- Floor of one wafer-dryer head; with PP kerbs, 14 high, at x ±180.5 to ±184.5 and y −75 to −71, it forms a leak pan.
- Datum: underside z 0, centreline x 0, frame's front y 0, rear positive; mm.
- Rails 25 wide at y 12.5 and 482.5; M5 screws at x ±166, which also pass through 5.5 holes in the base plate.
- On top: steel base plate, x ±180, y −70 to 502, open x ±75 at y 0 to 110, then narrowing to ±28 under the drain hose.
- Below that plate, studs protrude 6 at x ±115, y −45 and 148. M4 screws end about flush at (−155 and −125, 265 and 409), (−47, 317 and 489), (−173, 127), (−155, 103), (100, 320). Warm heater feet: (48.5, 280), (81.5, 360).
- Housing sides at x ±185, from y −117; M4 screws at y 100 and 400, z 7.5.
- PP rear panel at y 510; spout bore 27 at x −85, z 18; water pipe, 22 outside, in a 22.5 hole at x −140, z 34.
- Drain hose, 42 outside, along x 0 from y 113 to 505; its underside falls from z 13 to 5. Its clamp at y 492 reaches down to z 4.3.
- Load 49 kg. Supply at most 8 L/min.
- 300 yearly.

The tray must carry a 49 kg head and lead any leak to one spout. It is routed from 15 mm polypropylene plate, 370 × 627 mm, so that kerbs and rear panel can be welded on watertight.

A gutter 52 mm wide and 11 mm deep starts at y 95, under the opening in the base plate. It runs to the rear and turns along the panel to the spout. Its floor is 4 mm thick and lies 0.5 mm below the spout's bore, so almost nothing stays in the gutter. The drain hose lies in the gutter, with 1 mm under it at the rear, and with its clamp takes up to half of the section.

Brim-full, the gutter passes only about 1.5 L/min into the spout. At a full 8 L/min the water must stand about 16 + 7 + 3 = 26 mm over the bore's lower edge (critical depth, velocity head and entry loss), but the 14 mm kerbs reach only 24.5 mm above it, so the pan would spill. It would leak even sooner round the water pipe, whose hole in the rear panel begins only 18 mm above the bore's lower edge. The kerbs' designer is therefore asked to make them 20 mm high, so that they reach 30.5 mm above the bore's lower edge, 4.5 mm over the water. The rear panel's designer is asked for a groove in that hole, 25.2 mm in diameter and 2.7 mm wide, for a 22 × 2 mm O-ring round the pipe. The wires that cross the front kerb clear a 14 mm one by only about 3 mm, so the wiring's designer is asked to lead them 6 mm higher, which keeps that gap over the 20 mm one. Whether the pan then keeps up is to be tested.

The 15 mm also gives the M4 threads in the side edges 5.5 mm of plastic above and below.

The base plate must lie flat, so there are pockets, 4 or 9 mm deep, under the studs and screw ends. Under the heater's feet, pockets of 32 mm diameter keep the warm steel off the plastic. Four plain through holes for the rail screws would not be watertight: the base plate has 5.5 mm holes there too, so a leak would creep down the M5 screws onto the rails. Each hole therefore has a recess in the tray's top, 11 mm in diameter and 1.5 mm deep, for a 6 × 2 mm O-ring, which the base plate squeezes by 25%, and each screw gets a sealing washer under its head. The model below contains neither the kerbs nor the rear panel.

The part in build123d (millimetres):

```python
"""Tray. With the kerbs and the service panel welded on it is a pan: a leak runs down its gutter and out of the spout, behind the cabinet."""

from build123d import *

UP = (Align.CENTER, Align.CENTER, Align.MIN)
SIDES = (-1, 1)


def grid(xs, ys):
    return [(x, y) for x in xs for y in ys]


def four(x, y):
    return grid((-x, x), (-y, y))


def shifted(points, by):
    return [(by[0] + x, by[1] + y) for x, y in points]


CLEAR = {3: 3.4, 4: 4.5, 5: 5.5, 6: 6.6, 8: 9, 10: 11}  # clearance holes
G14, G18 = 13.16, 9.73  # pipe threads ISO 228
PITCH = {3: 0.5, 4: 0.7, 5: 0.8, 6: 1, 8: 1.25, 10: 1.5, G18: 0.907, G14: 1.337, 16: 1.5, 20: 1.5, 25: 1.5, 32: 1.5}
CORE = {d: round(d - pitch, 1) for d, pitch in PITCH.items()}  # tapping drills
PP = 10
PP_THICK = 15
TUBE = 25
REAR = 495
POST_Y = (TUBE / 2, REAR - TUBE / 2)
RAIL_SCREWS = (-166, 166)
RAIL_RECESS = (11, 1.5)  # diameter and depth, for an O-ring 6 x 2 round each rail screw
HEAD_HALF = 185
HEAD_FRONT = -117
HEAD_REAR = 520
SHROUD_SCREW_Y = (100, 400)
MOUNT_X, MOUNT_Y = (-115, 115), (-45, 148)
TRAY_REAR = HEAD_REAR - PP
RELIEF_DEEP = 9
GUTTER_HALF, GUTTER_Y, GUTTER_FLOOR, SPOUT, SPOUT_AT = 26, (95, 494), 4, (32, 27, 50), (-85, 18)  # the tray's own drain
BLOCK_AT = (-140, 337)
BLOCK_SCREWS = four(15, 72)
BANK_AT = (-55, 403)
BANK_SCREWS = [(8, -86), (8, 86)]
SEAL_BLOCK_AT = (-164, 115)
SEAL_BLOCK_SCREWS = [(-9, 12), (9, -12)]
HEATER_AT = (65, 320)
HEATER_SCREWS = [(-16.5, -40), (16.5, 40)]
TRAY_RELIEF = 32
FILTER_AT = (135, 320)
CLIP_SCREW = (-35, 0)


def rect(x0, x1, y0, y1, r=0):
    return [(x0, y0, r), (x1, y0, r), (x1, y1, r), (x0, y1, r)]


def outline(corners):
    """A sketch through corners (x, y) or (x, y, radius)."""
    if sum(a[0] * b[1] - b[0] * a[1] for a, b in zip(corners, [*corners[1:], corners[0]])) < 0:
        corners = corners[::-1]
    with BuildSketch() as sketch:
        Polygon(*[c[:2] for c in corners], align=None)
        for x, y, r in [c for c in corners if len(c) > 2 and c[2]]:
            fillet(sketch.vertices().sort_by_distance((x, y, 0))[0], r)
    return sketch.sketch


def level(points, z):
    return [(x, y, z) for x, y in points]


def drill(places, d, depth, along=(0, 0, -1), mode=Mode.SUBTRACT):
    with Locations(*[Plane(p, z_dir=along).location for p in places]):
        Cylinder(d / 2, depth, align=UP, mode=mode)


def tap(places, d, depth, along=(0, 0, -1)):
    """A blind thread, its core drilled two pitches deeper."""
    drill(places, d, depth, along)
    drill(places, CORE[d], depth + 2 * PITCH[d], along)


def pad(corners, z0, z1, mode=Mode.ADD):
    extrude(Plane.XY.offset(z0) * outline(corners), amount=z1 - z0, mode=mode)


def pocket(corners, z0, z1):
    pad(corners, z0, z1, Mode.SUBTRACT)


def gutter():
    """Under the drain hose, and along the service panel to the spout."""
    (front, turn_off), left, rear = GUTTER_Y, SPOUT_AT[0] - SPOUT[0] / 2, TRAY_REAR + 8
    return [(GUTTER_HALF, front, 6), (GUTTER_HALF, rear, 6), (left, rear, 6), (left, turn_off, 6), (-GUTTER_HALF, turn_off, 6), (-GUTTER_HALF, front, 6)]


def valve_screws():
    return shifted(BLOCK_SCREWS, BLOCK_AT) + shifted(BANK_SCREWS, BANK_AT) + shifted(SEAL_BLOCK_SCREWS, SEAL_BLOCK_AT)


with BuildPart() as tray:
    pad(rect(-HEAD_HALF, HEAD_HALF, HEAD_FRONT, TRAY_REAR), 0, PP_THICK)
    pocket(gutter(), GUTTER_FLOOR, PP_THICK)
    drill(level(grid(RAIL_SCREWS, POST_Y), PP_THICK), CLEAR[5], PP_THICK)  # for the rail screws, which have sealing washers under their heads
    drill(level(grid(RAIL_SCREWS, POST_Y), PP_THICK), *RAIL_RECESS)  # the base plate has the same holes, so an O-ring seals each of these against it
    drill(level([*grid(MOUNT_X, MOUNT_Y), *shifted([CLIP_SCREW], FILTER_AT)], PP_THICK), 8, RELIEF_DEEP)  # clear of the screws in the base plate
    drill(level(valve_screws(), PP_THICK), CLEAR[6], 4)  # under the screws' tips
    drill(level(shifted(HEATER_SCREWS, HEATER_AT), PP_THICK), TRAY_RELIEF, RELIEF_DEEP)  # the plate is warm under the heater's feet
    for s in SIDES:
        tap([(s * HEAD_HALF, y, PP_THICK / 2) for y in SHROUD_SCREW_Y], 4, 14, (-s, 0, 0))

result = tray.part
```
